- Wanted: front half of a heater's two-pole push-in terminal, 110 to 240 V, which frees wires by finger.
- Datum: x from the middle, y up from the wire-entry face, z forward from the base's underside (mm).
- Base, PA6 V0: plate 20 × 23 × 1. Its nose fills y 0–5.1 to z 11.2; a central tongue, 1 wide, rises 1.6 from plate and nose.
- Brass bars at x ±5: 6.8 wide, y 2.4–15.8, up to z 10.5. A test probe reaches each at y 13.
- Each bar holds a two-finger spring, met at y 7, z 6.7. At most 30 N opens both tips, at y 10, by 1.85; much more overstrains them.
- Wires: two a pole, 4.4 apart, up to 1.8 across.
- Leads, 1.32 across, leave upward at x ±5, z 10.5, already welded to the bars. Tugs mustn't reach the welds.
- Between poles: 4 over surfaces, ignoring any bond.
- Room: 20.4 wide, to z 16.3.
- −25 to 55 °C; 40,000 yearly.

An insulating lid and two finger levers can be one moulding if the plastic bends. Unfilled PA6 V0 does, and it welds ultrasonically to the base.

Each lever bends in a neck 5.2 mm long and 0.8 mm thick. At 10.5° the strain averages 0.4 × 0.183/5.2 = 1.4%. The test port raises it near the root, so repeated pressing needs a test.

The plunger is 2 mm wide, which leaves 0.3 mm to each 1.8 mm wire. A rib ahead of it has a sloped underside that lands flat on the nose and stops the spring's opening.

The wall between the poles is 2.8 mm thick, too short a path with a plain seam. A groove over the tongue makes it 0.9 + 1.6 + 1 + 1.6 + 0.9 = 6 mm.

Keyhole slots, open toward the base, snap over the leads. Their 1.2 mm seats squeeze the insulation by 0.12 mm and take the tugs. The 1.1 mm throats strip off the core, so the mould needs no slides.

A post with a blind hole stands between the levers.

The model, in CadQuery:

```python
"""Terminal housing. y runs along the wires from their entries, z up from the underside of the base. One pole is built, then mirrored."""

from math import atan2, cos, radians, sin, tan
import cadquery as cq

DRAFT, PLAY, SLIDE_PLAY = 0.6, 0.2, 0.4
LEAD_D = 1.32
BLOCK_W = 20
BLOCK_L = 23
BLOCK_D = 15.8
BLOCK_WALL = 1
BLOCK_SLOPE = 2
POLE_X = 5
NOSE_D = 11.2
NOSE_R = 1
POCKET_L = 4.1
NOSE_L = 5.1
LEVER_X, LEVER_TIP, LEVER_NECK, LEVER_ROOT, LEVER_T, LEVER_DISH = (2.3, 8.4), 2.2, 9.3, 14.5, 0.8, 0.6
RING_AT, RING_D, RING_HOLE, PORT_AT, PORT = 9, 4.4, 2.6, 13.2, 2.2
RING_DEPTH, LEVER_SWING, PLUNGER_W, PLUNGER_SPAN = 3, 10.5, 2, (6.2, 7)
LEVER_HINGE, CEILING = (LEVER_NECK + LEVER_ROOT) / 2, BLOCK_D - LEVER_T
CHAMBER_W, CORING_END = 7.2, 20.2
LEAD_SLOT, LEAD_THROAT, LEAD_SEAT = 1.6, 1.1, 1.2
BARRIER_W, BARRIER_H, BARRIER_END = 1, 1.6, 21.6
BAR_T = 0.8
BAR_GAP = 7.2
BAR_L = 13.4
BAR_FOOT = 2.4
BAR_END = BAR_FOOT + BAR_L
BAR_TOP = BLOCK_WALL + BAR_GAP + 2 * BAR_T
CLAMP_T = 0.3
CLAMP_R = 1.4
CLAMP_ANGLE = 24
CLAMP_SLOPE = radians(CLAMP_ANGLE)
CLAMP_APEX = CLAMP_R + CLAMP_T - (CLAMP_R + CLAMP_T / 2) / tan(CLAMP_SLOPE / 2)


def about(size, middle=0):
    return middle - size / 2, middle + size / 2


def block(x, y, z, draft=DRAFT):
    """A rib or pocket that narrows by the draft from the first z to the second."""
    width, length, height = x[1] - x[0], y[1] - y[0], abs(z[1] - z[0])
    inset = height * tan(radians(draft))
    # local y runs from the first z towards the second
    plane = cq.Plane(origin=(sum(x) / 2, sum(y) / 2, z[0]), xDir=(1, 0, 0), normal=(0, z[0] - z[1], 0))
    return cq.Workplane(plane).wedge(
        width, height, length, inset, inset, width - inset, length - inset, centered=(True, False, True)
    )


def barrier():
    """The base's tongue in the wall between the poles: it locates the weld, and makes the way along the seam 6 long."""
    return [block(about(BARRIER_W), (POCKET_L, BARRIER_END), (BLOCK_WALL, BLOCK_WALL + BARRIER_H)),
            block(about(BARRIER_W), (POCKET_L, NOSE_L + BARRIER_H), (BLOCK_WALL, NOSE_D + PLAY / 2))]


def lead_slot():
    """A keyhole through both rear walls: the lead snaps past its throat into a seat that grips the insulation, and so relieves the weld."""
    middle = BAR_TOP + LEAD_D / 2
    flank = [(LEAD_SLOT / 2, BLOCK_WALL), (LEAD_D / 2, middle - LEAD_D), (LEAD_THROAT / 2, middle - PLAY)]
    depth = LEVER_ROOT - BLOCK_L - 1
    return (
        cq.Workplane("XZ", origin=(POLE_X, LEVER_ROOT, 0))
        .polyline([*flank, *[(-x, z) for x, z in reversed(flank)]])
        .close()
        .extrude(depth)
        .moveTo(0, middle)
        .circle(LEAD_SEAT / 2)
        .extrude(depth)
    )


def pole_rooms():
    """The chamber of the current bar, the window under the lever, the coring behind them, and the lead's slot."""
    across = about(CHAMBER_W, POLE_X)
    window = block(across, (0, LEVER_ROOT + SLIDE_PLAY), (BLOCK_WALL, CEILING))
    return [block(across, (0, BAR_END + PLAY), (BLOCK_WALL, BAR_TOP + PLAY)),
            window.faces(">Z").edges(">Y").fillet(SLIDE_PLAY) if False else window.faces(">Z").edges(">Y").fillet(SLIDE_PLAY),
            block(across, (BAR_END + PLAY + BLOCK_WALL, CORING_END), (BLOCK_WALL, CEILING)),
            lead_slot()]


touch = BLOCK_WALL + BAR_T + CLAMP_T / 2 * (1 + 1 / cos(CLAMP_SLOPE)) + (PLUNGER_SPAN[1] - BAR_FOOT - CLAMP_APEX) * tan(CLAMP_SLOPE)
stop = [(y, NOSE_D + (LEVER_HINGE - y - SLIDE_PLAY) * tan(radians(LEVER_SWING))) for y in (LEVER_TIP + 2 * PLAY, PLUNGER_SPAN[0] - 0.1)]

# the nose's top leaves the front level and sweeps up to the lever's root
half_turn = atan2(CEILING - LEVER_T - NOSE_D, LEVER_ROOT - NOSE_L)
sweep_r = (LEVER_ROOT - NOSE_L) / sin(2 * half_turn)
housing = (
    cq.Workplane("YZ")
    .moveTo(NOSE_L, NOSE_D)
    .threePointArc(
        (NOSE_L + sweep_r * sin(half_turn), NOSE_D + sweep_r * (1 - cos(half_turn))),
        (LEVER_ROOT, CEILING - LEVER_T),
    )
    .lineTo(LEVER_ROOT, BLOCK_D)
    .lineTo(BLOCK_L - BLOCK_SLOPE, BLOCK_D)
    .lineTo(BLOCK_L, BLOCK_WALL)
    .lineTo(NOSE_L, BLOCK_WALL)
    .close()
    .extrude(BLOCK_W / 2)
    .intersect(block(about(BLOCK_W), (NOSE_L, BLOCK_L + 1), (BLOCK_WALL, BLOCK_D)))
)
housing = housing.faces(">X").edges("not %LINE").fillet(NOSE_R)
for room in [*barrier(), *pole_rooms()]:
    housing = housing.cut(room)

# dished lever on a thin neck, with a test port over the bar
dish_y = (LEVER_TIP + LEVER_NECK) / 2
lever = (
    cq.Workplane("YZ", origin=(LEVER_X[0], 0, 0))
    .moveTo(LEVER_NECK, CEILING)
    .threePointArc((dish_y, CEILING - LEVER_DISH - 0.5), (LEVER_TIP, CEILING))
    .lineTo(LEVER_TIP, BLOCK_D)
    .threePointArc((dish_y, BLOCK_D - LEVER_DISH), (LEVER_NECK, BLOCK_D))
    .lineTo(LEVER_ROOT, BLOCK_D)
    .lineTo(LEVER_ROOT, CEILING)
    .close()
    .extrude(LEVER_X[1] - LEVER_X[0])
)
housing = housing.union(lever).cut(block(about(PORT, POLE_X), about(PORT, PORT_AT), (BLOCK_D, CEILING)))

# its plunger stands on the clamp spring between the two wires, and runs forward as a rib that stops flat on the nose
plunger = (
    cq.Workplane("YZ", origin=(POLE_X - PLUNGER_W / 2, 0, 0))
    .polyline([(LEVER_TIP + PLAY, CEILING), *stop,
               (PLUNGER_SPAN[0], touch + PLAY / 2), (PLUNGER_SPAN[1], touch), (LEVER_NECK - PLAY, CEILING)])
    .close()
    .extrude(PLUNGER_W)
    .intersect(block(about(PLUNGER_W, POLE_X), (0, LEVER_ROOT), (CEILING, BLOCK_WALL)))
)
housing = housing.union(plunger).mirror("YZ", union=True)

# the ring between the levers
clearance = cq.Workplane("XY", origin=(0, RING_AT, CEILING - 2)).circle(RING_D / 2 + 1).extrude(3)
ring = cq.Workplane(obj=cq.Solid.makeCone(RING_D / 2, RING_D / 2 - 0.1, CEILING - NOSE_D, pnt=cq.Vector(0, RING_AT, NOSE_D)))
ring_hole = cq.Workplane("XY", origin=(0, RING_AT, CEILING)).circle(RING_HOLE / 2).extrude(-RING_DEPTH)

result = housing.cut(clearance).union(ring).cut(ring_hole)
```
